Please design the bellows for an air-driven chemical pump. Two work in turn and deliver 40 L/min, day and night. Each must displace 0.26 L in 17.5 mm. We need 1,200 a year.

Inside are acids, ammonia, peroxide or pure water at 10 to 60 °C, and no metal may touch them. Outside is air at up to 0.5 MPa, normally balanced by the liquid.

Heights start at the floor of the body's groove, which is 115.7 to 152 mm across and holds an O-ring 132 x 3. A split ring, bore 124, 5.5 thick, lands at 7.85 and holds the flange.

At mid-stroke the drive plate's face is at 94.5 and its 152.5 mm recess ends at 100.35. A split ring, bore 124, 6 thick, holds the head there. An O-ring 144 x 3 must keep air from behind the head. The plate can travel 11 mm either way.

The housing's bore is 164 mm. Valves inside reach 56 mm from the axis.

A volume of 0.26 L in 17.5 mm asks for about 150 cm². With 160 mm outside and 116 mm inside, the mean diameter of 138 mm gives that, and 2 mm stays free to the housing and the valves.

PTFE bears all the liquids but can't be injection moulded, so the bellows is turned from a sintered billet. The flange end is open for the boring bar.

Eight folds share the 11 mm, or 1.4 mm each, so the 2 mm outer gaps stay open at a stop. The inner gaps are 3.3 mm wide and 19.5 mm deep, which keeps the blade under six widths long. Walls are 2 mm, with rounded roots where they bend. At 40 × 525,600 / 0.52 = 40 million cycles a year, life has to be tested.

Flange and head stand 0.15 mm proud, so the rings squeeze them before landing. The head's edge is stepped for its O-ring. Air behind the 6 mm head of a dry bellows would bend it with 0.75 × 0.5 × (58/6)² = 35 MPa, too much for PTFE.

The model, in build123d:

```python
"""Bellows."""

from build123d import *

BODY_HALF = 41
MID_L = 48
CUP_L = 47
SPIGOT_L = 7
PLAY = 0.3
LEAD_IN = 1
JOINT_GAP = 0.4  # the housing stays clear of the body's face, so the tie rods press it on the flange's split ring
HEAD_RING = (144, 3)
GROOVE = {3: (4, 2.3), 2: (2.7, 1.5), 1.5: (2, 1.15)}
STROKE = 22
BELLOWS_D, BELLOWS_BORE, FOLDS, FOLD_WALL, FOLD_TIP = 160, 116, 8, 2, 2.5
OUTER_GAP, INNER_GAP, INNER_ROOT_R = 2, 3.3, 0.8
RIM_D, BASE_RIM_T, HEAD_RIM_T, NECK_D = 152, 8, 6, 123
NIP = 0.15  # both rims stand proud of their seats, and are drawn so; tie rods and screws squeeze them until the rings land
FOLD_PITCH = 2 * FOLD_WALL + INNER_GAP + OUTER_GAP
FOLDS_L = FOLDS * FOLD_PITCH - OUTER_GAP
RING_T = 6
BASE_RING_T = 5.5
PLATE_T = 10
MID_X = BODY_HALF + JOINT_GAP
MOUTH_X = MID_X + MID_L
WALL_X = MOUTH_X + CUP_L
BASE_RING_X = MID_X - SPIGOT_L - BASE_RING_T
GROOVE_X = BASE_RING_X - BASE_RIM_T
PLATE_X = WALL_X - STROKE / 2 - PLATE_T
HEAD_Z = PLATE_X - NIP - GROOVE_X
BELLOWS_L = HEAD_Z + HEAD_RIM_T
FOLDS_Z = (BASE_RIM_T + BASE_RING_T + HEAD_Z - RING_T - FOLDS_L) / 2
CUT = Mode.SUBTRACT


def disc(d, z0, z1, mode=Mode.ADD):
    with Locations((0, 0, (z0 + z1) / 2)):
        Cylinder(d / 2, abs(z1 - z0), mode=mode)


def rim(part, d, z):
    """The round edge of that diameter at that height."""
    return [e for e in part.edges().filter_by(GeomType.CIRCLE)
            if abs(2 * e.radius - d) < 0.01 and abs(e.arc_center.Z - z) < 0.01]


first = FOLDS_Z + FOLD_WALL + INNER_GAP / 2
deep = (BELLOWS_D - BELLOWS_BORE) / 2 - FOLD_TIP
with BuildPart() as bellows:
    disc(RIM_D - PLAY, 0, BASE_RIM_T)
    disc(NECK_D, BASE_RIM_T, HEAD_Z)
    disc(BELLOWS_D, FOLDS_Z, FOLDS_Z + FOLDS_L)
    disc(RIM_D - PLAY, HEAD_Z, BELLOWS_L - GROOVE[HEAD_RING[1]][1])
    disc(HEAD_RING[0], HEAD_Z, BELLOWS_L)
    disc(BELLOWS_BORE, 0, HEAD_Z, CUT)
    chamfer(rim(bellows, RIM_D - PLAY, 0), LEAD_IN)
    fillet(rim(bellows, NECK_D, FOLDS_Z) + rim(bellows, NECK_D, FOLDS_Z + FOLDS_L), OUTER_GAP / 2)
    with BuildSketch(Plane.XZ):
        with Locations([(BELLOWS_D / 2, first + (k + 0.5) * FOLD_PITCH) for k in range(FOLDS - 1)]):
            SlotOverall(2 * deep, OUTER_GAP)
        with Locations([(BELLOWS_BORE / 2, first + k * FOLD_PITCH) for k in range(FOLDS)]):
            RectangleRounded(2 * deep, INNER_GAP, INNER_ROOT_R)
    revolve(axis=Axis.Z, mode=CUT)

result = bellows.part
```
